- Turns the torch flange of a robot's wrist: a bevel gear drives its upper end, and its lower end drives a wheel.
- Datum: the point where the bevel gears' axes cross; distances run downward.
- Bevel gear: bore 10 mm, from 9.5 to 20.5, with a way for a 3 mm key. A 0.5 mm shim follows.
- Upper bearing: 10 x 22 x 6, from 21 to 27.
- Lower bearing: 12 x 24 x 6, from 97 to 103.
- Both bearings sit in an eccentric sleeve, whose bore between them is 18 mm. Turning it 20° in the housing brings the shaft 0.14 mm nearer to the wheel, to take out play.
- Wheel: module 1, 80 teeth, 20°, from 104 to 114, its axis 48.5 mm away.
- Peak torque 3.8 N·m in both directions; little play is allowed.
- The shaft enters from below. Greased. 300 a year.

The centre distance leaves 17 teeth: 2 × 48.5 - 80. Their root circle is only 14.5 mm across, so a separate pinion on a 12 mm shaft would have hardly any wall. Teeth and shaft are one piece.

At peak the tooth force is 3.8 / 0.0085 = 450 N. On a 10 mm face that bends the tooth with about 150 MPa, reversing. 42CrMo4 with hardened teeth suits this. The blank is turned, the teeth are hobbed, and the journals are ground to hold the mesh.

Diameters fall from bottom to top: 19 over the teeth, a 14 mm shoulder, 12 at the lower bearing and 10 at the upper one. So the shaft goes in from below, and its two journals, 0.01 mm over the bearings' bores, are pressed home. Between the bearings it is 11.8 mm, so the upper part passes the lower bearing freely.

The top carries a key seat and an M4 thread. It ends 0.3 mm inside the bevel gear's front face, so the end screw clamps the gear.

The model, in build123d:

```python
"""Pinion shaft."""

import math
from collections import namedtuple
from build123d import *

X = Vector(1, 0, 0)
Z = Vector(0, 0, 1)
LEAD = 0.6
PITCH = {3: 0.5, 4: 0.7, 5: 0.8, 6: 1, 8: 1.25, 10: 1.5, 24: 1.5}
TAP_DRILL = {3: 2.5, 4: 3.3, 5: 4.2, 6: 5, 8: 6.8, 10: 8.5, 24: 22.5}
CLEAR = {3: 3.4, 4: 4.5, 5: 5.5, 6: 6.6, 8: 9, 10: 11}
HEAD = {3: 5.5, 4: 7, 5: 8.5, 6: 10, 8: 13, 10: 16}
KEY_W, KEY_L = {8: 2, 10: 3, 40: 3}, 10  # DIN 6885 A keys by shaft; the thin wall of the 40 mm shaft takes a small one
KEY_SINK = {2: 1.2, 3: 1.8}
DOWEL_L = {4: 12, 6: 20, 8: 24}
Diamond = namedtuple("Diamond", "head_l land shank shank_l")
DIAMONDS = {4: Diamond(4, 0.8, 3, 5), 6: Diamond(7, 1, 4, 6), 8: Diamond(10, 1.6, 6, 9)}  # locating pins by their heads, after DIN 6321 form C
GROOVE_W = 2.7
PLAY = 0.04  # a spigot in its bore, taken off the spigot
GRIP = 0.01
J4_OD = 147
J4_IN_D = 60
J4_IN = 39.5
J4_IN_PCD = 50
Bearing = namedtuple("Bearing", "bore od width inner")
B608, B3200, B6900, B6901 = Bearing(8, 22, 7, 12.5), Bearing(10, 30, 14, 16), Bearing(10, 22, 6, 13.8), Bearing(12, 24, 6, 15.8)
B6808, B6812, CROSSED = Bearing(40, 52, 7, 44.2), Bearing(60, 78, 10, 66), Bearing(60, 90, 13, 73.7)
BELT_FORM = {3: (0.381, 0.8, 1.28, 2, 12), 5: (0.572, 1.17, 2.16, 3.25, 20)}  # HTD: pitch line, back, groove depth, groove width, pulley width
MITRE_BACK = 20.5
MITRE_FRONT = 9.5
SHIM = (10, 16, 0.5)  # DIN 988, picked for each mitre gear to take the pair's play out
WHEEL_TEETH, PINION_TEETH, BACKLASH = 80, 17, 0.01  # module 1; each tooth is so much thin when the eccentric and the shims are set, which leaves 3 arcmin at the flange
BOX_TOP = 120
STOP_D = 18
STOP_SINK = 30
STOP_TOP = 158
J4_SEAT = -203
RING_R, RING_T, RING_PCD = 86, 12, 159  # the dark ring at the barrel's mouth
J4_SHAFT_ID = 34
J4_SHAFT_FLANGE = 6
J4_PULLEY_X = -53
J4_COLLAR = 42.5
J4_SHAFT_END = -27
CIRCLIP_GROOVE = 37.5
CIRCLIP_SLOT = 1.85
J4_RIM = 66
J4_PILOT_L = 2
FORK_NEAR = -72
NEAR_PAD = -60
PLATE_T = 4
SEAT_FLANGE, SEAT_BODY, SEAT_PCD, SEAT_HOLE, SPACER = 54, 28, 42, 7, 16  # the intermediate shaft's seat; its wide holes let it tighten its belt
INNER_BELT = -73
OUTER_BELT = -85.5
SMALL_SHAFT, GEAR_SHAFT, SHAFT_HEAD_L, NIP = 8, 10, 2, 0.3  # each shaft ends NIP short, so that its end screw clamps
SHAFT_HEAD, END_SCREW = {SMALL_SHAFT: 12, GEAR_SHAFT: 13}, {SMALL_SHAFT: 3, GEAR_SHAFT: 4}
HOUSING_BOTTOM = -118
NEAR_LEG = -70
CROSS_BORE = 37
PINION_Y = -(WHEEL_TEETH + PINION_TEETH) / 2
WHEEL_TOP = -104
WHEEL_FACE = 10
WHEEL_PCD = 53
WHEEL_PILOT = 3
RACE_TOP = HOUSING_BOTTOM + 2
WHEEL_HUB_TOP = -95
LIP_SEAL = (50, 58, 4)
LINER_SEAT = 48
LINER_COLLAR = 2
LOWER_BEARING, UPPER_BEARING = WHEEL_TOP + 1, -MITRE_BACK - SHIM[2] - B6900.width  # lower faces
ECCENTRIC, ECCENTRIC_D, ECCENTRIC_COLLAR, ECCENTRIC_COLLAR_L, ECCENTRIC_BORE = 0.4, 33, 35, 3, 18
CARTRIDGE_COLLAR, CARTRIDGE_END, CARTRIDGE_PCD, CARTRIDGE_NOSE, CARTRIDGE_LIP = 64, -85, 48, -66, 26
INPUT_BEARING = PINION_Y - MITRE_BACK - SHIM[2]  # its inner face
FLANGE_FACE, TOOL_SPIGOT, TOOL_SPIGOT_L, TOOL_BORE, TOOL_PCD, TOOL_SHOULDER = -140, 62, 6, 44, 56, 68  # hollow tool flange: 62 h7, 8 x M4 on 56, pin 4 H7
ADAPTER_D, ADAPTER_NECK, ADAPTER_STEP, ADAPTER_END, ADAPTER_BORE, MOUNT_PCD = 88, 72, -145, -152, 40, 78


def polar(radius, angle, centre=(0, 0)):
    return centre[0] + radius * math.cos(math.radians(angle)), centre[1] + radius * math.sin(math.radians(angle))


def circle_of(pcd, count, start=0, centre=(0, 0)):
    return [polar(pcd / 2, start + k * 360 / count, centre) for k in range(count)]


def rectangle(u0, v0, u1, v1, r=0):
    return [(u0, v0, r), (u1, v0, r), (u1, v1, r), (u0, v1, r)]


def moved(corners, du, dv):
    return [(u + du, v + dv, *rest) for u, v, *rest in corners]


def turns_of(corners):
    """Each corner (u, v, radius) of an outline that runs anticlockwise, with its way in, way out and turn."""
    for k, (u, v, r) in enumerate(corners):
        here, before, after = Vector(u, v), Vector(*corners[k - 1][:2]), Vector(*corners[(k + 1) % len(corners)][:2])
        way_in, way_out = (here - before).normalized(), (after - here).normalized()
        yield here, r, way_in, way_out, math.atan2(way_in.cross(way_out).Z, way_in.dot(way_out))


def outline(corners):
    """A face of straight lines and tangent arcs."""
    bends = []
    for here, r, a, b, turn in turns_of(corners):
        reach = r * math.tan(abs(turn) / 2)
        bends.append((here - a * reach, here + (b - a).normalized() * (r / math.cos(turn / 2) - r), here + b * reach, r, a))
    edges = []
    for k, (start, middle, end, r, way) in enumerate(bends):
        last = bends[k - 1][2]
        if (start - last).dot(way) > 0.15 or not r:
            edges.append(Edge.make_line(last, start))
            last = start
        if r:
            edges.append(Edge.make_three_point_arc(last, middle, end))
    return Face(Wire(edges))


def turned(profile, at=(0, 0, 0), along=Z):
    """A profile of (radius, length) or (radius, length, fillet), revolved about a line."""
    face = outline([(*p, 0)[:3] for p in profile])
    return Plane(at, z_dir=along) * Solid.revolve(Plane.XZ * face, 360, Axis.Z)


def on_z(z, points):
    return [Vector(x, y, z) for x, y in points]


Cut = namedtuple("Cut", "kind points along d depth")


def cutter(cut):
    r, depth = cut.d / 2, cut.depth
    if cut.kind == "face":
        return turned([(0, -depth), (r, -depth), (r, 0), (0, 0)])
    if cut.kind == "seat":
        return turned([(0, -0.5), (r + LEAD, -0.5), (r + LEAD, 0), (r, LEAD), (r, depth), (0, depth)])
    if cut.kind == "sink":
        return turned([(0, -0.5), (1.12 * cut.d, -0.5), (1.12 * cut.d, 0), (CLEAR[cut.d] / 2, 1.12 * cut.d - CLEAR[cut.d] / 2), (CLEAR[cut.d] / 2, depth), (0, depth)])
    if cut.kind == "groove":
        return turned(rectangle(r - GROOVE_W / 2, -0.5, r + GROOVE_W / 2, depth))
    if cut.kind == "blind":
        return turned([(0, -0.5), (r, -0.5), (r, depth), (0, depth + 0.6 * r)])
    if cut.kind == "tap":
        core, end = TAP_DRILL[cut.d] / 2, depth + 2 * PITCH[cut.d]
        return turned([(0, -0.5), (r, -0.5), (r, depth), (core, depth), (core, end), (0, end + 0.36 * core)])
    return turned([(0, -0.5), (r, -0.5), (r, depth), (0, depth)])


def dowel_hole(d, at, along, through=0):
    """Takes half of a dowel, or goes through a piece of that thickness"""
    return Cut("ream", [Vector(at)], along, d, through or DOWEL_L[d] / 2 + 1)


def shank_hole(head, at, along, through=0):
    """Takes the shank of a diamond pin, or goes through a piece of that thickness"""
    return dowel_hole(DIAMONDS[head].shank, at, along, through or DIAMONDS[head].shank_l + 2)


def machine(cuts):
    """Takes round features out of the part that is being built."""
    for kinds in (("face",), ("room",), ("seat", "groove"), ("blind",), ("drill", "counterbore", "ream", "tap", "tap through", "plug", "sink")):
        tools = [Plane(p, z_dir=cut.along) * cutter(cut) for cut in cuts.values() if cut.kind in kinds for p in cut.points]
        if tools:
            add(tools, mode=Mode.SUBTRACT)


def slot(centre, length, width):
    return moved(rectangle(-(length + width) / 2, -width / 2, (length + width) / 2, width / 2, width / 2), *centre)


def flank(teeth, radius, backlash=BACKLASH):
    """Half the angle of a module 1, 20 degree involute tooth at a radius."""
    involute = lambda a: math.tan(a) - a
    base = teeth / 2 * math.cos(math.radians(20))
    return (math.pi / 2 - backlash) / teeth + involute(math.radians(20)) - involute(math.acos(min(base / radius, 1)))


def spur(teeth):
    root, tip, edges = teeth / 2 - 1.25, teeth / 2 + 1, []
    radii = [max(root, teeth / 2 * math.cos(math.radians(20))), teeth / 2, tip]
    for k in range(teeth):
        at = lambda r, way, step=0: Vector(*polar(r, math.degrees(way * flank(teeth, r)) + (k + step) * 360 / teeth))
        edges += [Edge.make_three_point_arc(*[at(r, -1) for r in radii]), Edge.make_line(at(tip, -1), at(tip, 1)),
                  Edge.make_three_point_arc(*[at(r, 1) for r in radii[::-1]]), Edge.make_line(at(root, 1), at(root, -1, 1))]
        if radii[0] > root:
            edges += [Edge.make_line(at(root, way), at(radii[0], way)) for way in (-1, 1)]
    return Face(Wire(edges))


def sunk(d, points, along, depth):
    """A counterbore for a cap screw, and its hole."""
    return {f"M{d} heads": Cut("counterbore", points, along, HEAD[d] + (0.5 if d < 6 else 1), d + 0.4), f"M{d} holes": Cut("drill", points, along, CLEAR[d], depth + 1)}


Round = namedtuple("Round", "outside bore top cuts keys")


def stepped(steps, top, way):
    """The line of such steps, with a lead-in on each edge that stands out (way 1: outside, -1: bore); a groove's edges stay sharp."""
    line, ends = [], [z for _, z in steps[1:]] + [top]
    for k, (d, z) in enumerate(steps):
        r, end = d / 2, ends[k]
        rise = [way * (d - steps[j][0]) / 2 * (ends[j] - steps[j][1] >= 2) if 0 <= j < len(steps) else 1 for j in (k - 1, k + 1)]
        low, high = [(LEAD if d > 30 else NIP) * (step >= 1 and end - z > 1.5) for step in rise]
        line += [(r - way * low, z), (r, z + low)] if low else [(r, z)]
        line += [(r, end - high), (r - way * high, end)] if high else [(r, end)]
    return line


def profile_of(piece):
    inner = stepped(piece.bore, piece.top, -1) if piece.bore else [(0, piece.outside[0][1]), (0, piece.top)]
    return stepped(piece.outside, piece.top, 1) + inner[::-1]


def end_thread(shaft, top):
    return {"end screw": Cut("tap", [Z * top], -Z, END_SCREW[shaft], 2 * END_SCREW[shaft] + 2)}


def headed_shaft(d, length, keys):
    return Round([(SHAFT_HEAD[d], -SHAFT_HEAD_L), (d, 0)], [], length - NIP, end_thread(d, length - NIP), [(d, z) for z in keys])


PULLEY_W = BELT_FORM[3][4]
J4_SHAFT_AT = J4_SEAT + J4_IN
J4_BEARING_X = J4_PULLEY_X - 5 - B6808.width
CIRCLIP_X = J4_PULLEY_X + BELT_FORM[5][4]
SEAT_END = NEAR_PAD - PLATE_T + 2 * B608.width + SPACER
INPUT_AT = PINION_Y - MITRE_FRONT
RACE_BOTTOM = RACE_TOP - CROSSED.width
WHEEL_SCREWS, TOOL_SCREWS = circle_of(WHEEL_PCD, 8)[1:], circle_of(TOOL_PCD, 8, 22.5)  # the flange's pin hole lies in the eighth wheel screw's place
FLANGE_TOP, MITRE_L, ECCENTRIC_TOP = RACE_TOP - WHEEL_PILOT - NIP, MITRE_BACK - MITRE_FRONT, UPPER_BEARING + B6900.width
MOUNT_SCREWS, MOUNT_DOWEL = circle_of(MOUNT_PCD, 4, 45), Vector(MOUNT_PCD / 2, 0, ADAPTER_END)
ADAPTER_TOP = FLANGE_FACE + TOOL_SPIGOT_L / 2
J4_JOURNAL, J5_JOURNAL, LOWER_JOURNAL, UPPER_JOURNAL = (bearing.bore + GRIP for bearing in (B6808, B6812, B6901, B6900))
ROUNDS = {
    "j4 ring": Round([(2 * RING_R, 0)], [(J4_OD + 2, 0)], RING_T, sunk(4, on_z(RING_T, circle_of(RING_PCD, 6)), -Z, RING_T), []),
    "waist stop": Round([(STOP_D - PLAY, BOX_TOP - STOP_SINK)], [], STOP_TOP, {}, []),
    "j4 drive shaft": Round([(d, x - J4_SHAFT_AT) for d, x in ((J4_RIM, J4_SHAFT_AT - J4_PILOT_L), (J4_COLLAR, J4_SHAFT_AT + J4_SHAFT_FLANGE), (J4_JOURNAL, J4_BEARING_X),
                                                               (CIRCLIP_GROOVE, CIRCLIP_X), (J4_JOURNAL, CIRCLIP_X + CIRCLIP_SLOT))], [(J4_IN_D, -J4_PILOT_L), (J4_SHAFT_ID, 0)], J4_SHAFT_END - J4_SHAFT_AT,
                            {"screws": Cut("drill", on_z(0, circle_of(J4_IN_PCD, 6, 30)), Z, CLEAR[4], J4_SHAFT_FLANGE + 1)}, [(B6808.bore, CIRCLIP_X - 10 - J4_SHAFT_AT)]),
    "bearing seat": Round([(SEAT_BODY, NEAR_PAD - SEAT_END), (SEAT_FLANGE, 0)], [(B608.od - GRIP, NEAR_PAD - SEAT_END), (B608.od - 3, PLATE_T - B608.width - SPACER), (B608.od - GRIP, PLATE_T - B608.width)], PLATE_T,
                          {"screws": Cut("drill", on_z(PLATE_T, circle_of(SEAT_PCD, 3, 90)), -Z, SEAT_HOLE, PLATE_T + 1)}, []),
    "bearing spacer": Round([(SHAFT_HEAD[SMALL_SHAFT] - 0.5, 0)], [(SMALL_SHAFT + 0.1, 0)], SPACER, {}, []),
    "intermediate shaft": headed_shaft(SMALL_SHAFT, SEAT_END - OUTER_BELT + PULLEY_W, [SEAT_END - y + PULLEY_W / 2 for y in (INNER_BELT, OUTER_BELT)]),
    "j6 input shaft": headed_shaft(GEAR_SHAFT, INPUT_AT - OUTER_BELT + PULLEY_W, [MITRE_L / 2, INPUT_AT - OUTER_BELT + PULLEY_W / 2]),
    "j6 cartridge": Round([(CROSS_BORE - PLAY, -CARTRIDGE_NOSE), (CARTRIDGE_COLLAR, -NEAR_LEG), (J5_JOURNAL, -FORK_NEAR)], [(B3200.od - GRIP, -CARTRIDGE_NOSE), (CARTRIDGE_LIP, B3200.width - INPUT_BEARING)], -CARTRIDGE_END,
                          sunk(4, on_z(-CARTRIDGE_END, circle_of(CARTRIDGE_PCD, 4, 45)), -Z, NEAR_LEG - CARTRIDGE_END), []),
    "pinion shaft": Round([(PINION_TEETH + 2, WHEEL_TOP - WHEEL_FACE), (B6901.bore + 2, WHEEL_TOP), (LOWER_JOURNAL, LOWER_BEARING), (B6901.bore - 0.2, LOWER_BEARING + 8), (UPPER_JOURNAL, UPPER_BEARING), (GEAR_SHAFT, ECCENTRIC_TOP)],
                          [], -MITRE_FRONT - NIP, end_thread(GEAR_SHAFT, -MITRE_FRONT - NIP), [(GEAR_SHAFT, KEY_L / 2 + 0.2 - MITRE_BACK)]),
    "pinion eccentric": Round([(ECCENTRIC_COLLAR, LOWER_BEARING), (ECCENTRIC_D - PLAY / 2, LOWER_BEARING + ECCENTRIC_COLLAR_L)], [(ECCENTRIC_BORE, LOWER_BEARING)], ECCENTRIC_TOP,
                              {"lower seat": Cut("seat", [Vector(-ECCENTRIC, 0, LOWER_BEARING)], Z, B6901.od - GRIP, B6901.width),
                               "upper seat": Cut("seat", [Vector(-ECCENTRIC, 0, ECCENTRIC_TOP)], -Z, B6900.od - GRIP, B6900.width)}, []),
    "j6 wheel": Round([(CROSSED.bore - PLAY, RACE_TOP - WHEEL_PILOT), (TOOL_SHOULDER, RACE_TOP), (WHEEL_TEETH + 2, WHEEL_TOP - WHEEL_FACE), (LIP_SEAL[0], WHEEL_TOP)], [(TOOL_BORE, RACE_TOP - WHEEL_PILOT)], WHEEL_HUB_TOP,
                      {"screws": Cut("tap", on_z(RACE_TOP - WHEEL_PILOT, WHEEL_SCREWS), Z, 3, 9)}, []),
    "tool flange": Round([(TOOL_SPIGOT - 0.02, FLANGE_FACE), (TOOL_SHOULDER, FLANGE_FACE + TOOL_SPIGOT_L), (CROSSED.bore, RACE_BOTTOM)], [(TOOL_BORE, FLANGE_FACE)], FLANGE_TOP,
                         {**sunk(3, on_z(FLANGE_FACE, WHEEL_SCREWS), Z, FLANGE_TOP - FLANGE_FACE), "tool screws": Cut("tap", on_z(FLANGE_FACE, TOOL_SCREWS), Z, 4, 10),
                          "pin": Cut("ream", on_z(FLANGE_FACE, [(TOOL_PCD / 2, 0)]), Z, 4, 5)}, []),
    "torch adapter": Round([(ADAPTER_D, ADAPTER_END), (ADAPTER_NECK, ADAPTER_STEP)], [(ADAPTER_BORE, ADAPTER_END), (LINER_SEAT, FLANGE_FACE - LINER_COLLAR), (TOOL_SPIGOT, FLANGE_FACE)], ADAPTER_TOP,
                           {**sunk(4, on_z(ADAPTER_END, TOOL_SCREWS), Z, FLANGE_FACE - ADAPTER_END), "mount screws": Cut("tap through", on_z(ADAPTER_END, MOUNT_SCREWS), Z, 5, ADAPTER_STEP - ADAPTER_END),
                            "pin": shank_hole(4, (TOOL_PCD / 2, 0, ADAPTER_END), Z, FLANGE_FACE - ADAPTER_END + 1), "mount dowel": shank_hole(4, MOUNT_DOWEL, Z, ADAPTER_STEP - ADAPTER_END + 1)}, []),
}


def key_slab(width, x, z):
    """The seat of a round-ended key, with its floor on x."""
    return Solid.extrude(Plane((x, 0, z), x_dir=Z, z_dir=X) * outline(slot((0, 0), KEY_L - width, width)), X * width)


def key_floor(shaft):
    return shaft / 2 - KEY_SINK[KEY_W[shaft]]


name = "pinion shaft"
teeth = PINION_TEETH

piece = ROUNDS[name]
with BuildPart() as turning:
    add(turned(profile_of(piece)))
    if teeth:
        with BuildSketch(Plane.XY.offset(WHEEL_TOP)):
            Circle(teeth / 2 + 2)
            add(spur(teeth), mode=Mode.SUBTRACT)
        extrude(amount=-WHEEL_FACE, mode=Mode.SUBTRACT)
    for d, z in piece.keys:
        add(key_slab(KEY_W[d], key_floor(d), z), mode=Mode.SUBTRACT)
    machine(piece.cuts)

result = turning.part
```
